Along each leg of a pallet jack, one bar makes the front lifting crank and a levelling shaft follow the rear crank.

- Three pins of 20 mm, in bushes of 23 mm outside diameter. From the front pin, the others lie at 1330 and 1605 mm, all on one line.
- All three pins move together on arcs of 44 mm radius. At their lowest they are 28 mm above the floor.
- Tension: up to 4.5 kN.
- Between each crank's collar and the pin's head there are 8.4 mm for the bar.
- The leg's cross walls leave a notch for it, whose top is 48 mm above the floor.
- Between the rear crank and the shaft, a fixed plate crosses over it, 43.5 mm above the floor. At the top of the lift the pins stand at 32.5 mm.
- 400 a year; indoors, little grease.

Since the bar mainly pulls, a flat strip is enough, and the 8.4 mm between collar and head points to 8 mm plate. It is S355, cut by laser.

Between the eyes the strip is 20 mm high: 4.5 kN over 160 mm² is 28 MPa. The eyes are 35 mm across. Beside the 23 mm bush seat 96 mm² remains, which carries 47 MPa. That is the weakest section, and still far below the steel's 355 MPa.

Larger eyes would cost floor clearance. At 17.5 mm radius they pass 10.5 mm above the floor at the bottom of the arc, while the strip stays 18 mm up. Nor can the strip be higher: at the top of the lift its upper edge reaches 42.5 mm, 1 mm under the plate behind the rear crank. Fillets of 20 mm lead the strip into each eye.

What matters most is the spacing of the holes, because an error there tilts the fork. All three seats are therefore reamed in one jig after cutting.

CAD program (CadQuery, mm):

```python
"""Tie bar. It lies along y: the front pin is at y = -1545, the rear crank's at -215 and the shaft's at 60."""

import cadquery as cq

PIVOTS = (-215, -1545)
SHAFT_Y = 60
BUSH_D = 23
TIE_T = 8
TIE_H = 20
TIE_BOSS = 17.5

eyes = [(y, 0) for y in (*PIVOTS, SHAFT_Y)]

result = (
    cq.Workplane("YZ", origin=(-TIE_T / 2, 0, 0))
    .moveTo((SHAFT_Y + PIVOTS[1]) / 2, 0)
    .rect(SHAFT_Y - PIVOTS[1], TIE_H)
    .extrude(TIE_T)
    .pushPoints(eyes)
    .circle(TIE_BOSS)
    .extrude(TIE_T)
    .edges("|X")
    .filter(lambda e: abs(abs(e.Center().z) - TIE_H / 2) < 0.01)
    .fillet(20)
    .pushPoints(eyes)
    .circle(BUSH_D / 2)
    .cutThruAll()
)
```
